Three of these go into every condenser capsule, 12,000 a year: one under each film, to hold it between 35 and 50 µm off its brass plate, and one between the two plates. All the parts it lies between are 34 mm across, with twelve places for M1.6 screws, evenly spaced at 15 mm radius; twelve screws clamp each film, four hold the plates together, and the film must be free over 26 mm. The film's gold, which stands at about 56 V to the plates, is only 24 mm across, and brass screws join the brass clamp rings to both plates, so the ring has no voltage to insulate. It has to let the air inside follow the weather so slowly that no audible sound leaks past.

Polyester film comes in even, thin gauges, and at 40 µm it sets the gap by itself. It sees no voltage: the gold stops 1 mm short of its bore, and the screws keep the brass on both sides of it at one potential. It is cut flat by laser.

The ring has the neighbours' outside diameter of 34 mm and the 26 mm bore that leaves the film free. Twelve holes of 1.8 mm clear the screws and leave 1.1 mm of web on each side.

One slit, 0.3 mm wide, crosses the 4 mm band halfway between two screws. Once clamped it is a channel of 0.3 × 0.04 mm. Pressure evens out through it up to an estimated 2 Hz, well below hearing; this is still to be tested. The same ring serves in all three places.

The part in FreeCAD (millimetres):

```python
"""Spacer. Its slit lets the air in the capsule follow the weather, up to about 2 Hz."""

import FreeCAD as App
import Part
from FreeCAD import Vector

CAPSULE_D, ACTIVE_D, RING_SCREWS, RING_SCREW_R = 34, 26, 12, 15
SPACER_T = 0.04
BREATHER_W = 0.3
CLEAR = {1.6: 1.8, 2: 2.4, 2.5: 2.7, 5: 5.5}


def screwed_ring(bore, thickness):
    disc = Part.makeCylinder(CAPSULE_D / 2, thickness)
    holes = [Part.makeCylinder(bore / 2, thickness)]
    for i in range(RING_SCREWS):
        hole = Part.makeCylinder(CLEAR[1.6] / 2, thickness, Vector(RING_SCREW_R, 0, 0))
        hole.rotate(Vector(0, 0, 0), Vector(0, 0, 1), i * 360 / RING_SCREWS)
        holes.append(hole)
    return disc.cut(holes)


breather_l = CAPSULE_D - ACTIVE_D
breather = Part.makeBox(
    breather_l, BREATHER_W, 1, Vector(RING_SCREW_R - breather_l / 2, -BREATHER_W / 2, -0.5)
)
breather.rotate(Vector(0, 0, 0), Vector(0, 0, 1), 180 / RING_SCREWS)

spacer = screwed_ring(ACTIVE_D, SPACER_T).cut(breather)

result = spacer
Part.show(result)
```
